An obstacle sensor looks out through a window in a cart's end cover; this piece holds it. Measure inward from the cover's inner face, and up from the sill that the stand is welded to.

The stand's outer face is 6 inward. It is 6 thick, 65 high and 56 wide, with two M5 threads at height 57, 16 to each side of the middle. Screws go in from the cover's side, and their heads are 2.75 high.

The sensor weighs 150 g, is 54 wide and reaches from 12 to 80 inward. Its underside belongs at height 70. It has two M4 threads in that underside, 55 inward and 16 to each side.

The cover goes on last and must not touch anything. The cart shakes over floor joints. Eighty a year.

The narrow gap in front of the stand decides the thickness. A lip of 2 mm on the stand's outer face, plus a 2.75 screw head, leaves 1.25 to the cover. With 4 mm sheet the head would hit it.

So I take 2 mm S235, laser cut and bent once. The short lip reaches from 47 to 70 high and has two holes of 5.5 for the M5 screws. The shelf runs inward above the stand, clears its top by 3 and ends at 85, just past the sensor. Two holes of 4.5 let the M4 screws in from below.

The width of 56 matches the stand and covers the sensor. The bend has an inside radius of 2, and the lip's holes keep 6 of flat sheet from it. For 150 g the shelf needs no rib.

The part in CadQuery (millimetres):

```python
"""Sensor bracket."""

import cadquery as cq

SIDES = (-1, 1)
STAND_W = 56
STAND_BACK = 6
STAND_SCREW_X = 16
STAND_SCREW_Z = 57
THIN_T = 2  # sheet thickness
SHELF_Z, SHELF_DEEP, SHELF_LIP, SHELF_SCREW = 70, 85, 47, 55
CLEAR = {3: 3.2, 4: 4.5, 5: 5.5, 6: 6.6, 8: 9, 10: 11, 12: 13.5, 20: 22}  # clearance holes

thickness = THIN_T
radius = THIN_T
width = STAND_W

piece = (
    cq.Workplane("XZ")
    .polyline([
        (STAND_BACK - thickness, SHELF_LIP),
        (STAND_BACK, SHELF_LIP),
        (STAND_BACK, SHELF_Z - thickness),
        (SHELF_DEEP, SHELF_Z - thickness),
        (SHELF_DEEP, SHELF_Z),
        (STAND_BACK - thickness, SHELF_Z),
    ])
    .close()
    .extrude(width / 2, both=True)
    .edges(cq.selectors.NearestToPointSelector((STAND_BACK - thickness, 0, SHELF_Z)))
    .fillet(radius + thickness)
    .edges(cq.selectors.NearestToPointSelector((STAND_BACK, 0, SHELF_Z - thickness)))
    .fillet(radius)
)

stand_holes = (
    cq.Workplane("YZ", origin=(STAND_BACK - thickness, 0, 0))
    .pushPoints([(s * STAND_SCREW_X, STAND_SCREW_Z) for s in SIDES])
    .circle(CLEAR[5] / 2)
    .extrude(thickness)
)
shelf_holes = (
    cq.Workplane("XY", origin=(0, 0, SHELF_Z))
    .pushPoints([(SHELF_SCREW, s * STAND_SCREW_X) for s in SIDES])
    .circle(CLEAR[4] / 2)
    .extrude(-thickness)
)

result = piece.cut(stand_holes).cut(shelf_holes)
```
